Under the back of a prosthetic hand lies its circuit board. A technician must reach the board's plugs often, so this cover comes off alone and leaves the shell round it in place.

Datum: the wrist's axis at the palm's rear face; x to the fingers, y to the little finger, z out of the back.
- It continues the shell's curved surface, whose crown stands at z = 20.3 at x = 10.6, 22.1 at 22, 24.3 at 34, 25.9 at 47 and 26.3 at 56.
- Shell opening: front edge at x = 59.15; sides from y = −18.65 and 15.65 at z = 6 out to −27.95 and 30.65 at z = 30. A ledge lies 1.55 mm below the surface at the front.
- Front supports: (55.5, ±15.5), tops at z = 22.8, sunk in 7.6 mm holes through the ledge, for M2.5 pan screws.
- Wrist seat: radius 18.3 mm, x = 0 to 10.5, from 45 to 128° round the axis, counted from +y toward +z; M2 countersunk screws at x = 5.3, 60 and 115°.
- Wires reach z = 21.5 at x = 45.

No grip load passes through it. 400 a year.

The shape is doubly curved, carries no load and is needed 400 times a year, which doesn't pay for a mould. Sintered PA12, smoothed afterwards, suits it.

The plate is a 1.4 mm skin cut from the same surface as the shell, so the two run flush. That thickness stays above the front ledge and leaves more than 2 mm over the wires.

At the front two round bosses, 6.9 mm across, reach down to the supports. The screw heads sit in 5.2 mm pockets with their floor at z = 24.3, so that they end about level with the surface, and clamp 1.5 mm of nylon.

At the wrist the plate narrows to a curved tongue between radius 18.3 and 20.2 mm, set 0.4° inside the seat at each side. It is countersunk so that its two M2 heads lie flush. The skin stands higher than the tongue, so a short blend from x = 8 to 10.6 leads one into the other, and a 1.4 mm end wall closes the step inside.

The model, in CadQuery:

```python
"""Back plate."""

import math
import cadquery as cq

KNUCKLES = {  # centre of the knuckle
    "index": (86.5, -27, 1.5),
    "middle": (88, -8.5, 3.5),
    "ring": (82.5, 10, 2.5),
    "little": (79.5, 29, 1.5),
}
SKIN_WALL, SEAM = 1.4, 0.15
SKIN_ROWS = [  # x, thumb side, little side, palm, back, fullness above and below, share of the scallops
    (10.6, -21.8, 24.5, -22.7, 20.3, 2.1, 2.1, 0),
    (16, -26.1, 28.6, -24.2, 21.1, 2.7, 2.2, 0),
    (22, -30, 31.8, -23.9, 22.1, 3.3, 2.3, 0),
    (28, -32.9, 34.1, -21.9, 23.3, 3.7, 2.4, 0),
    (34, -34.9, 35.7, -18, 24.3, 4.1, 2.4, 0),
    (40, -36.5, 36.4, -14.2, 25.2, 4.4, 2.4, 0),
    (47, -37.6, 36.7, -13, 25.9, 4.7, 3.2, 0),
    (56, -38.3, 37, -13, 26.3, 5.1, 3.9, 0),
    (66, -38.5, 38.1, -13, 26.2, 5.2, 4.2, 0.15),
    (76, -38.5, 39.6, -13, 25.8, 5.3, 4.2, 0.45),
    (86, -38.5, 41, -13, 25.2, 5.4, 4.2, 0.7),
]
SCALLOP_R = 11
PLATE_X = 59
NECK_ROWS = [(-2.6, 0.91), (-1.3, 0.945), (0, 0.995)]
PLATE_EDGES = [(-18.5, 6), (-27.8, 30), (30.5, 30), (15.5, 6)]  # y, z
PLATE_SCREWS = [(55.5, -15.5), (55.5, 15.5)]
PLATE_SCREW_Z = 24.3
PAD_Z = (16.9, 22.8)
WRIST_R = 20.3
TONGUE_R = 18.3
TONGUE_ARC = (45, 128)
WRIST_SCREWS = (60, 115)
WRIST_SCREW_X, WRIST_SCREW_R = 5.3, 20
FAR = 150


def polar(r, angle):
    return r * math.cos(math.radians(angle)), r * math.sin(math.radians(angle))


def sector(arc, r0, r1, x0, x1, gap=0):
    """Part of a ring along X; gap in degrees at each end."""
    return (
        cq.Workplane("XY")
        .moveTo(x0, r0)
        .rect(x1 - x0, r1 - r0, centered=False)
        .revolve(arc[1] - arc[0] - 2 * gap, (0, 0, 0), (1, 0, 0))
        .rotate((0, 0, 0), (1, 0, 0), arc[0] + gap)
    )


def radial(angle, r, x=WRIST_SCREW_X):
    return cq.Vector(x, *polar(r, angle))


def scallop(y):
    """How far the back dips between the knuckles, and toward the outer ones."""
    centres = list(KNUCKLES.values())
    y, crest = min(max(y, centres[0][1]), centres[-1][1]), max(z for _, _, z in centres)
    return -0.6 * math.log(sum(math.exp(-((y - at) ** 2 / 2 / SCALLOP_R + 0.6 * (crest - z)) / 0.6) for _, at, z in centres))


def skin_section(k, inset):
    """Section k of the palm's skin, or of a surface parallel to it."""
    x, y0, y1, z0, z1, upper, lower, valley = SKIN_ROWS[k]
    before, after = SKIN_ROWS[max(k - 1, 0)], SKIN_ROWS[min(k + 1, len(SKIN_ROWS) - 1)]
    rise = [(after[i] - before[i]) / (after[0] - before[0]) for i in range(1, 5)]
    fine = []
    for step in range(1441):
        c, s = polar(1, step / 4 - 135)
        power = 2 / (upper if s > 0 else lower)
        y, z = (y1 if c > 0 else y0) * abs(c) ** power, (z1 if s > 0 else z0) * abs(s) ** power
        if s > 0:
            z -= valley * z / z1 * scallop(y)
        fine.append(cq.Vector(x, y, z))
    run = [0]
    for a, b in zip(fine, fine[1:]):
        run.append(run[-1] + (b - a).Length)
    top, points, i = run[560], [], 0
    for length in [*(top * j / 24 for j in range(24)), *(top + (run[-1] - top) * j / 48 for j in range(48))]:
        while run[i + 1] <= length:
            i += 1
        along = (fine[i + 1] - fine[i]).normalized()
        inward = cq.Vector(0, -along.z, along.y)
        lean = rise[inward.y < 0] * inward.y + rise[2 + (inward.z < 0)] * inward.z
        points.append(fine[i] + along * (length - run[i]) + inward * (inset * math.hypot(1, lean)))
    edge = cq.Edge.makeSpline(points, periodic=True, parameters=list(range(73)))
    return cq.Wire.assembleEdges([edge])


def skin(inset=0.0):
    sections = [skin_section(k, inset) for k in range(len(SKIN_ROWS))]
    return cq.Workplane(obj=cq.Solid.makeLoft(sections))


def make_back_plate():
    outer, middle, inner = skin(), skin(SKIN_WALL / 2), skin(SKIN_WALL)
    zone = cq.Workplane("YZ").polyline(PLATE_EDGES).close().extrude(PLATE_X)
    start = SKIN_ROWS[0][0]

    bosses = (
        cq.Workplane("XY", origin=(0, 0, PAD_Z[1]))
        .pushPoints(PLATE_SCREWS)
        .circle(6.9 / 2)
        .extrude(30 - PAD_Z[1])
        .union(sector(TONGUE_ARC, TONGUE_R, 26, start, start + SKIN_WALL, gap=0.4))
        .intersect(middle)
    )

    root = skin_section(0, 0).translate(cq.Vector(-start, 0, 0))
    sections = [root.scale(share).translate(cq.Vector(start + back, 0, 0)) for back, share in NECK_ROWS]
    neck = cq.Workplane(obj=cq.Solid.makeLoft(sections)).intersect(
        sector(TONGUE_ARC, TONGUE_R, FAR, 0, FAR, gap=0.4)
    )

    part = (
        outer.cut(inner)
        .intersect(zone)
        .union(bosses)
        .union(neck)
        .union(sector(TONGUE_ARC, TONGUE_R, WRIST_R - 0.1, SEAM, start, gap=0.4))
    )

    heads = (
        cq.Workplane("XY", origin=(0, 0, PLATE_SCREW_Z))
        .pushPoints(PLATE_SCREWS)
        .circle(5.2 / 2)
        .extrude(FAR - PLATE_SCREW_Z)
    )
    shanks = cq.Workplane("XY").pushPoints(PLATE_SCREWS).circle(2.9 / 2).extrude(FAR)
    part = part.cut(heads).cut(shanks)

    for angle in WRIST_SCREWS:
        r = WRIST_SCREW_R
        way = cq.Vector(0, *polar(1, angle))
        part = part.cut(cq.Workplane(obj=cq.Solid.makeCylinder(2.4 / 2, 20, radial(angle, 10), way)))
        part = part.cut(cq.Workplane(obj=cq.Solid.makeCone(2 / 2, 6.48 / 2, 2.24, radial(angle, r - 1.24), way)))
    return part


result = make_back_plate()
```
